- Job: carry six motor leads, each 7 mm thick, along the side of a robot's forearm to the motors behind it.
- Datum: a point on the forearm's flat side face; x runs rearward, y up.
- The forearm offers two M5 threads at x = −2 and 22, y = 0. Its metal ends at x = 48, and below at y = −10.
- Behind x = 48 the space above y = −11 belongs to the motor bracket.
- Two cable clips, each with one M5 screw, must sit at x = 110 and 215, y = −23.
- Load: a hand may pull a lead with 50 N at the last clip. The arm moves fast and stops hard.
- Oil mist; 600 a year.

The clips hang well behind the last metal of the forearm, so this is a cantilever. Its narrow part begins at x = 42, which gives a lever of 215 − 42 = 173 mm.

A flat bar does it, laser-cut from S235 with no bends. It starts level with the two screws, then steps down, so that its top edge runs at y = −14, clear under the motor bracket. The bar is 18 mm wide there.

Thickness follows from the pull. At 6 mm, 50 N × 173 mm / 108 mm³ = 80 MPa. At 3 mm it would be 320 MPa, and the rail would stay bent. The 6 mm also give an M5 thread more than seven turns, so the clips screw straight into the rail without nuts.

All four holes are drilled in one jig, and the two for the clips are tapped.

The model, in CadQuery:

```python
"""Lead rail."""

import cadquery as cq

CLEAR = {3: 3.4, 4: 4.5, 5: 5.5, 6: 6.6, 8: 9, 10: 11, 12: 13.5, 20: 22}
RAIL_T = 6
RAIL_SCREWS = [(-2, 0), (22, 0)]
RAIL_CLIPS = [(110, -23), (215, -23)]
# corners (x, y, radius)
RAIL_EDGES = [(-10, 7, 3), (-10, -8, 3), (14, -32, 6), (225, -32, 3), (225, -14, 3), (42, -14, 6), (32, 7, 3)]

rail = cq.Workplane("XY").polyline([p[:2] for p in RAIL_EDGES]).close().extrude(RAIL_T)
for x, y, radius in RAIL_EDGES:
    rail = rail.edges(cq.selectors.NearestToPointSelector((x, y, RAIL_T / 2))).fillet(radius)

rail = (
    rail.faces(">Z")
    .workplane(origin=(0, 0, RAIL_T))
    .pushPoints(RAIL_SCREWS)
    .hole(CLEAR[5])
    .faces(">Z")
    .workplane(origin=(0, 0, RAIL_T))
    .pushPoints(RAIL_CLIPS)
    .hole(5)
)

result = rail
```
